A telescopic rod on a walking aid needs its end stop softened, so that a fully drawn leg does not click or jolt.

- The part rides on a 12 × 8 mm tube with R1.7 corners, under a plastic piston of 15.2 × 11.2 mm.
- It moves in a bore of 15.6 × 11.6 mm and must not rub there.
- At full reach it meets the end of a fixed plastic liner, 15.4 × 11.4 mm outside and 12.3 × 8.3 mm inside, with a 5.4 mm gap in one wide side.
- The rod can spare about 4 mm of length for it.
- Usual contact is light; a stumble brings 150 N. Some grease and sweat reach it.
- 4,000 a year.

A flat ring of rubber does this, cut from sheet by water jet. A steel-rule die does not suit it: the rim is less than half as wide as the sheet is thick, so it would be squeezed aside and come out uneven. I take NBR, since grease is near.

The hole is the tube's own outline, 12 × 8 mm, so the ring sits snugly and can be bonded in place. The outside is 14.8 × 10.8 mm with R1.6 corners. That leaves 0.4 mm all round to the bore, so the ring has room to bulge in light contact and does not drag in normal sliding.

The rim is only 1.4 mm wide. Less the liner's gap, about 49 mm² meets the liner, and 150 N gives 3 MPa. That is a hard squeeze, but it comes only in a stumble. It flattens NBR of 70 Shore A by a quarter or more, and at 22% the rim has already filled the 0.4 mm: the ring then bears on the bore, and the stop turns stiff. The ring is 3 mm thick, within the length allowed.

The part in CadQuery (millimetres):

```python
"""Stop ring. Rides on the inner tube under the piston, and buffers the stop at full reach."""

import cadquery as cq

OUTER, INNER, TUBE_WALL = (18, 14, 3.2), (12, 8, 1.7), 1.2  # width, depth, corner
PISTON_PLAY = 0.2
STOP_RING_T = 3
PISTON = tuple(size - k * (TUBE_WALL + PISTON_PLAY) for size, k in zip(OUTER, (2, 2, 1)))
HEAD = (PISTON[0] - 2 * 0.2, PISTON[1] - 2 * 0.2, PISTON[2] - 0.2)


def rounded_block(width, depth, corner):
    return cq.Workplane("XY").rect(width, depth).extrude(STOP_RING_T).edges("|Z").fillet(corner)


ring = rounded_block(*HEAD).cut(rounded_block(*INNER))

result = ring
```
